- Carries the last four planets of a reducer and drives its output flange: 415 N m peak. z = 0 is the rear face of the output bearing's inner ring.
- Inner ring: 70 mm bore, to be clamped against the flange. The outer ring, from 84.7 mm outward, stands still.
- Flange: 56 H7 socket from z = −0.5 to −7.5. In its floor, four M6 threads on a 42 mm circle from 45°, and 8 mm dowels on a 34 mm circle at 5, 90, 180 and 270°.
- Planets: 38 mm across, on a 30 mm orbit from 0°, needing 23.2 mm of room from z = 12.5. Pins 11.98 mm thick, 3,460 N each.
- Back plate behind them, with M5 screws on a 72 mm circle from 45°.
- Sun's thrust bush: 12 mm body, 6 mm long; 16 mm flange, 2 mm thick, its underside at z = 10.7.
- Fixed ring gear round it: 94.5 mm bore.
- Runs in grease; 600 a year.

Pins, dowels and clamped ring all load this piece, so it is one block of tempered 42CrMo4, turned and then milled.

Four slots, 40 mm wide, give each planet 1 mm on either side and leave four posts for the back plate's screws. The cage is 86 mm across, which clears the ring gear by 4.25 mm. Its front face steps back 1 mm outside 80 mm, so it presses on the inner ring and never on the outer.

The spigot is 55.96 mm across and 7 mm long. It stops 0.5 mm short of the socket's floor, so the screws' force goes through the bearing ring.

The pin holes are 11.94 mm, a press fit, and 10.5 mm deep. They are bored in one holding, because their spacing decides how the planets share the load. The dowel holes go right through and are reamed together with the flange: at peak each dowel carries 415 / (4 × 0.017) = 6,100 N. Counterbores sink the M6 heads below the planets' floor.

The part in FreeCAD (millimetres):

```python
"""Output carrier. The planets' cage; z = 0 is the face that clamps the inner ring. It has no bearing seat for its pressed pins to swell."""

import math
import FreeCAD as App
import Part
from FreeCAD import Vector

BREAK = 0.3  # broken edges
LEAD = 0.5  # lead-in of seats and spigots
SPIGOT_PLAY = 0.04  # off the spigot's diameter
PITCH = {4: 0.7, 5: 0.8, 6: 1.0}  # metric coarse threads
CLEARANCE = {4: 4.5, 5: 5.5, 6: 6.6}
DRILL_POINT = 140
OUTPUT_D = 80
CLAMP_SCREW = 6
OUTPUT_BEARING_WIDTH = 13
BUSH_D = 12
BEARING_AT = 19
RING_AT = BEARING_AT + OUTPUT_BEARING_WIDTH
RING_CLEAR = 1  # the carrier stands back from the outer ring, which it doesn't clamp
SOCKET_D, SOCKET_L = 56, 7  # H7, in the flange; it takes the carrier's spigot
CARRIER_CIRCLE = 42
CARRIER_SCREWS = 4
CARRIER_SCREW = CLAMP_SCREW
CARRIER_COUNTERBORE_D = 11
CARRIER_COUNTERBORE_L = 7.5
DRIVE_CIRCLE = 34
DRIVE_ANGLES = (5, 90, 180, 270)  # one dowel stands off, so that the pair goes together only as it was reamed
DRIVE_DOWEL_D = 8
MODULE = 1
SUN_TEETH, PLANET_TEETH = 24, 36  # hobbed and case-hardened, with their flanks not ground
ORBIT = MODULE * (SUN_TEETH + PLANET_TEETH) / 2
PIN_D = 12
PIN_PLAY = 0.02  # off the pin: its fit in the back plate
PIN_PRESS = 0.04  # ground to IT5, in a hole bored to IT6
RACE_D = PIN_D - PIN_PLAY
PIN_SEAT_D = RACE_D - PIN_PRESS
SIDE_ROOM = 0.6  # on each side of a planet, for its washer and end play
CAGE_D, WINDOW_W, POST_CIRCLE, POST_FILLET = 86, 40, 72, 0.76
BUSH_SUNK, BUSH_RECESS_D, BUSH_SEAT_L = 1.8, 17, 7
OUTPUT_PLANETS, OUTPUT_WIDTH = 4, 22
OUTPUT_FLOOR_AT, OUTPUT_SEAT = 44.5, 10.5
OUTPUT_SCREW, OUTPUT_THREAD_L = 5, 9
POST_HEIGHT = OUTPUT_WIDTH + 2 * SIDE_ROOM

ORIGIN, UP, DOWN = Vector(0, 0, 0), Vector(0, 0, 1), Vector(0, 0, -1)


def drilled(screw, thread_l):
    """Depth of the tap drill under a blind thread."""
    return thread_l + 3 * PITCH[screw]


def point_length(drill, angle=DRILL_POINT):
    return drill / 2 / math.tan(math.radians(angle / 2))


def polar(radius, angle):
    return radius * math.cos(math.radians(angle)), radius * math.sin(math.radians(angle))


def circle_of(diameter, count, between=False, start=0):
    """Evenly spaced points, the first at the angle start from +x or half a step on."""
    return [polar(diameter / 2, start + (k + between / 2) * 360 / count) for k in range(count)]


PIN_POINTS = circle_of(2 * ORBIT, OUTPUT_PLANETS)
POST_POINTS = circle_of(POST_CIRCLE, OUTPUT_PLANETS, between=True)
CARRIER_POINTS = circle_of(CARRIER_CIRCLE, CARRIER_SCREWS, between=True)
DRIVE_POINTS = [polar(DRIVE_CIRCLE / 2, angle) for angle in DRIVE_ANGLES]


def chamfered(corners):
    """Corners (diameter, z) or (diameter, z, chamfer) of an outline, as points (radius, 0, z)."""
    plain, points = [Vector(c[0] / 2, 0, c[1]) for c in corners], []
    for k, corner in enumerate(corners):
        if len(corner) > 2:
            points += [plain[k] + (plain[n % len(plain)] - plain[k]).normalize() * corner[2] for n in (k - 1, k + 1)]
        else:
            points.append(plain[k])
    return points


def half_section(*corners):
    """The face of a turned shape."""
    points = chamfered(corners)
    return Part.Face(Part.makePolygon(points + points[:1]))


def window(top):
    """The slot for one planet, from the centre outward, to subtract; the posts stand between the slots."""
    slot = Part.makeBox(CAGE_D, WINDOW_W, 2 * POST_HEIGHT, Vector(0, -WINDOW_W / 2, top - POST_HEIGHT))
    return slot.makeFillet(POST_FILLET, [e for e in slot.Edges if e.BoundBox.XLength > 1])


def places(hole, points, z):
    """Copies of a hole, with their mouths at points in a face at z."""
    return [hole.translated(Vector(x, y, z)) for x, y in points]


def plain_hole(diameter, depth):
    """A hole with a sharp mouth, to subtract."""
    return Part.makeCylinder(diameter / 2, depth, ORIGIN, DOWN)


def blind_hole(diameter, depth, lead=BREAK):
    """A blind hole with a chamfered mouth, to subtract; its floor is a stop."""
    section = half_section((0, 0), (diameter + 2 * lead, 0), (diameter, -lead), (diameter, -depth), (0, -depth))
    return section.revolve(ORIGIN, UP, 360)


def tapped_hole(screw, thread_l):
    """A blind thread at its major diameter over its tap drill, to subtract."""
    core, depth = screw - PITCH[screw], drilled(screw, thread_l)
    section = half_section(
        (0, 0), (screw + 2 * BREAK, 0), (screw, -BREAK), (screw, -thread_l), (core, -thread_l), (core, -depth),
        (0, -depth - point_length(core)))
    return section.revolve(ORIGIN, UP, 360)


floor, spigot = OUTPUT_FLOOR_AT - RING_AT, SOCKET_D - SPIGOT_PLAY
top = floor + POST_HEIGHT
carrier = half_section(
    (0, -SOCKET_L), (spigot, -SOCKET_L, LEAD), (spigot, 0), (OUTPUT_D, 0), (OUTPUT_D, RING_CLEAR),
    (CAGE_D, RING_CLEAR, BREAK), (CAGE_D, top, BREAK), (0, top)).revolve(ORIGIN, UP, 360)

slot = window(top)
carrier = carrier.cut([slot.rotated(ORIGIN, UP, k * 360 / OUTPUT_PLANETS) for k in range(OUTPUT_PLANETS)])
carrier = carrier.removeSplitter()

carrier = carrier.cut(places(blind_hole(PIN_SEAT_D, OUTPUT_SEAT), PIN_POINTS, floor))

carrier = carrier.cut(places(plain_hole(BUSH_RECESS_D, BUSH_SUNK), [(0, 0)], floor))
carrier = carrier.cut(places(blind_hole(BUSH_D, BUSH_SEAT_L, LEAD), [(0, 0)], floor - BUSH_SUNK))

carrier = carrier.cut(places(tapped_hole(OUTPUT_SCREW, OUTPUT_THREAD_L), POST_POINTS, top))

carrier = carrier.cut(places(plain_hole(CLEARANCE[CARRIER_SCREW], floor + SOCKET_L), CARRIER_POINTS, floor))
carrier = carrier.cut(places(plain_hole(CARRIER_COUNTERBORE_D, CARRIER_COUNTERBORE_L), CARRIER_POINTS, floor))

sink = DRIVE_DOWEL_D / 2 + BREAK
carrier = carrier.cut(places(plain_hole(DRIVE_DOWEL_D, floor + SOCKET_L), DRIVE_POINTS, floor))
carrier = carrier.cut(places(Part.makeCone(sink, 0, sink, ORIGIN, DOWN), DRIVE_POINTS, floor))

result = carrier.removeSplitter()
Part.show(result)
```
